- Seals one compressed-air line between two plates that are parted and closed again, 100,000 times.
- Datum: the face where the plates meet, z = 0.
- It lives in one plate, in a 5 mm hole, 4 mm deep, with a 0.3 mm chamfer; a 3 mm air drilling continues from its floor.
- The other plate has a 90° conical seat, 6.2 mm wide at the face and narrowing to 3 mm.
- The plates close metal to metal.
- Air: clean and dry, up to 0.7 MPa.
- It must stay in its hole when the plates part, yet be changed by hand without glue.
- 4,800 a year.

A soft cone in a hard seat seals without exact alignment. NBR suits compressed air and traces of grease. The bushing is compression moulded, with the mould parting at the rim, clear of the sealing cone.

The head narrows from 6 mm at z 0.2 to 3.8 mm at z 1.5, slightly steeper than its seat. When the plates close it is squeezed 0.1 mm at the rim and 0.3 mm at the tip, so the tip seals first, and air pressure inside pushes it outward against the seat.

The shank is 5.3 mm in a 5 mm hole. Its inner end swells to a 5.6 mm barb that grips when the plates part, then tapers to 4.7 mm so that a thumb can push it in. The bore is 3 mm through the shank, like the drilling behind it, and 2.6 mm at the tip, which leaves 0.6 mm of rubber there. The squeeze narrows the tip's bore when coupled.

The model, in build123d:

```python
"""Air bushing."""

from build123d import *

EDGE = 0.3  # edge break and lead-in
AIR_D = 3
BUSH_D, BUSH_RIM, BUSH_TIP_D, BUSH_H, BUSH_BORE = 6, 0.2, 3.8, 1.5, 2.6
BUSH_HOLE, BUSH_L, BUSH_SQUEEZE, BUSH_BARB_D, BUSH_BARB_L = 5, 4, 0.3, 5.6, 1.8


def half_section(points, *rounds):
    """The sketch of a turned piece, from (radius, z) corners; rounds are (corner, radius)."""
    with BuildSketch(Plane.XZ) as section:
        with BuildLine():
            Polyline(*points, close=True)
        make_face()
        for corner, radius in rounds:
            fillet(section.vertices().sort_by_distance((*corner, 0))[0], radius)
    return section.sketch


shank, barb_z = (BUSH_HOLE + BUSH_SQUEEZE) / 2, BUSH_BARB_L - BUSH_L
section = half_section([(BUSH_BORE / 2, BUSH_H), (BUSH_TIP_D / 2, BUSH_H), (BUSH_D / 2, BUSH_RIM), (BUSH_D / 2, 0), (shank, 0), (shank, barb_z),
                        (BUSH_BARB_D / 2, barb_z), (shank - EDGE, -BUSH_L), (AIR_D / 2, -BUSH_L), (AIR_D / 2, 0)])
with BuildPart() as bushing:
    revolve(section, Axis.Z)

result = bushing.part
```
